- Job: hold a 28 mm, 5 g speaker in its seat in a toy's head, without rattle.
- Datum: centre of the speaker's front face, z toward its back, mm.
- The magnet is 15 across, and its back lies at z = 5.
- A foam pad, 14 across and 3 thick, goes between magnet and clamp, and is to be squeezed to 2.
- Two bosses, 4.8 across, stand at x = ±20 with their faces at z = 7. They take 2.3 mm tapping screws with 4.4 mm heads.
- The speaker's wires rise at (±2, −11.5) and must stay free.
- Worst load: a 0.85 m drop stopped in about 2 mm is 425 g, so the speaker pushes back with 0.005 × 425 × 9.81 = 21 N.
- 100,000 a year, for indoor use.

With both bosses level at z = 7, a flat bar across them leaves just the 2 mm that the squeezed foam needs. It is moulded in ABS, 1.6 mm thick.

The arms are 6 mm wide, with 2.5 mm holes for the screws. In a drop each arm carries 10.5 N and bends between its boss and the stiff middle, over 9.2 mm: 10.5 × 4.6 / 2.56 mm³ = 19 MPa, about half of what ABS bears.

The middle widens to a disc 17.8 mm across, to back the whole pad. It still stays more than 2 mm from the wires. A ring 1.4 mm deep and 15.4 mm inside surrounds the foam and keeps it central. It ends 0.6 mm short of the magnet's back, so only foam touches the magnet.

The part in build123d (millimetres):

```python
"""Speaker clamp. Z = 0 is its face on the bosses, at z = 7 from the brief's datum; Z points the same way."""

import math
from build123d import *

ADD = Mode.ADD
CUT = Mode.SUBTRACT
WALL = 1.6
DRAFT = 0.6
CLEAR = 2.5
MAGNET_D = 15
CLAMP_R = 20


def slope(height, angle=DRAFT):
    return abs(height) * math.tan(math.radians(angle))


def post(places, d, z0, z1, mode=ADD, draft=DRAFT):
    """Bosses, pegs or holes: d across at z0, widening toward z1."""
    radii = (d / 2, d / 2 + slope(z1 - z0, draft))[::1 if z1 > z0 else -1]
    with Locations(*[(*p, (z0 + z1) / 2) for p in places]):
        Cone(*radii, abs(z1 - z0), mode=mode) if draft else Cylinder(d / 2, abs(z1 - z0), mode=mode)


def hole(places, d, z0, z1):
    post(places, d, z0, z1, CUT, 0)


ends = [(-CLAMP_R, 0), (CLAMP_R, 0)]
with BuildPart() as clamp:
    with BuildSketch():
        SlotCenterToCenter(2 * CLAMP_R, 6)
        Circle(MAGNET_D / 2 + 1.4)
    extrude(amount=WALL)
    post([(0, 0)], MAGNET_D + 2.8, -1.4, 0, draft=0)
    hole([(0, 0)], MAGNET_D + 0.4, -1.4, 0)
    hole(ends, CLEAR, 0, WALL)

result = clamp.part
```
